Two leads, 9 and 6 mm thick, roll in a flat U under a fixed plate as a drive unit steers below them; they need a floor 10 mm under that plate. Radii and angles are about the steering axis, anticlockwise from above. The U sweeps from 141° to a lead guide at 244°, whose chute lies outside radius 145.5 mm. A riser of 165 mm inside radius begins at 173°. A lead clamp turns with the drive out to radius 81 mm, and the drive's top plate turns 13 mm below the fixed plate, out to radius 111 mm. The fixed plate's edge runs straight from 120 mm/119° to 200 mm/172°. Fixing points for M4, level with the leads' floor, are at 116 mm/136°, 173 mm/168.5°, and 120 and 138 mm/247.5°. The leads weigh little but rub at every turn. Thirty a year.

Only 3 mm remains between the leads' floor and the turning plate below. A 1.5 mm sheet splits it evenly and leaves 1.5 mm of air. I use stainless 304 because the leads slide on it and would wear through a coating.

The shape is an arc cut flat by laser. Its inner edge, at radius 84 mm, clears the clamp by 3 mm; its outer edge, at 164 mm, stays 1 mm inside the riser. It starts at 132°, ahead of the U's furthest reach, and at first follows the fixed plate's straight edge. Just before the riser begins, the sheet widens to 180 mm to take the screw at 173 mm. At the guide it narrows to 145 mm, so the leads can turn down the chute. All four screws lie outside the turning plate's 111 mm sweep, so their heads may hang below the sheet. The outline is broken 0.3 mm and brushed for the leads' sake.

CAD program (build123d, mm):

```python
"""Lead shelf. Carries the leads' rolling U, and shuts it off from the drive under it.."""

from math import acos, cos, degrees, radians, sin
from build123d import *

EDGE_BREAK = 0.3
WELL_R = 165
RISER_R = 200
RISER_HALF = 65
RISER_AIM = 238
PLATE_NOSE_R = 120
PLATE_HALF = 66
SHELF_T = 1.5
SHELF_R = 84
SHELF_FROM = 132
GUIDE_FROM = 244
GUIDE_R = 145.5
GUIDE_EAR_TO = 251
GUIDE_SCREW_R = (120, 138)
CLEAR = {3: 3.4, 4: 4.5, 5: 5.5, 6: 6.6, 8: 9, 10: 11, 12: 13.5}


def polar(radius, angle, centre=(0, 0)):
    return (centre[0] + radius * cos(radians(angle)), centre[1] + radius * sin(radians(angle)))


SHELF_SPACERS = [polar(116, 136), polar(173, 168.5)]
GUIDE_SCREWS = [polar(r, (GUIDE_FROM + GUIDE_EAR_TO) / 2) for r in GUIDE_SCREW_R]
SHELF_SCREWS = SHELF_SPACERS + GUIDE_SCREWS


def arc_band(inner, outer, start, end):
    with BuildSketch() as band:
        with BuildLine():
            arcs = [CenterArc((0, 0), r, start, end - start) for r in (inner, outer)]
            Line(arcs[0] @ 0, arcs[1] @ 0)
            Line(arcs[0] @ 1, arcs[1] @ 1)
        make_face()
    return band.sketch


def teardrop():
    turn = PLATE_HALF + degrees(acos(PLATE_NOSE_R / RISER_R))
    with BuildSketch() as outline:
        with BuildLine():
            back = CenterArc((0, 0), RISER_R, RISER_AIM - PLATE_HALF, 2 * PLATE_HALF)
            nose = CenterArc((0, 0), PLATE_NOSE_R, RISER_AIM + turn, 360 - 2 * turn)
            Line(back @ 1, nose @ 0)
            Line(nose @ 1, back @ 0)
        make_face()
    return outline.sketch


def shelf_outline():
    with BuildSketch() as outline:
        add(arc_band(SHELF_R, WELL_R - 1, SHELF_FROM, GUIDE_FROM - 0.2))
        add(arc_band(SHELF_R, GUIDE_R - 0.5, SHELF_FROM, GUIDE_EAR_TO))
        add(arc_band(SHELF_R, RISER_R - 20, SHELF_FROM, RISER_AIM - RISER_HALF - 1))
        add(teardrop(), mode=Mode.INTERSECT)
        with Locations(*SHELF_SCREWS):
            Circle(CLEAR[4] / 2, mode=Mode.SUBTRACT)
    return outline.sketch


with BuildPart() as shelf:
    extrude(shelf_outline(), amount=SHELF_T, dir=(0, 0, 1))
    chamfer([edge for face in shelf.faces().filter_by(Plane.XY) for edge in face.outer_wire().edges()], EDGE_BREAK)

result = shelf.part
```
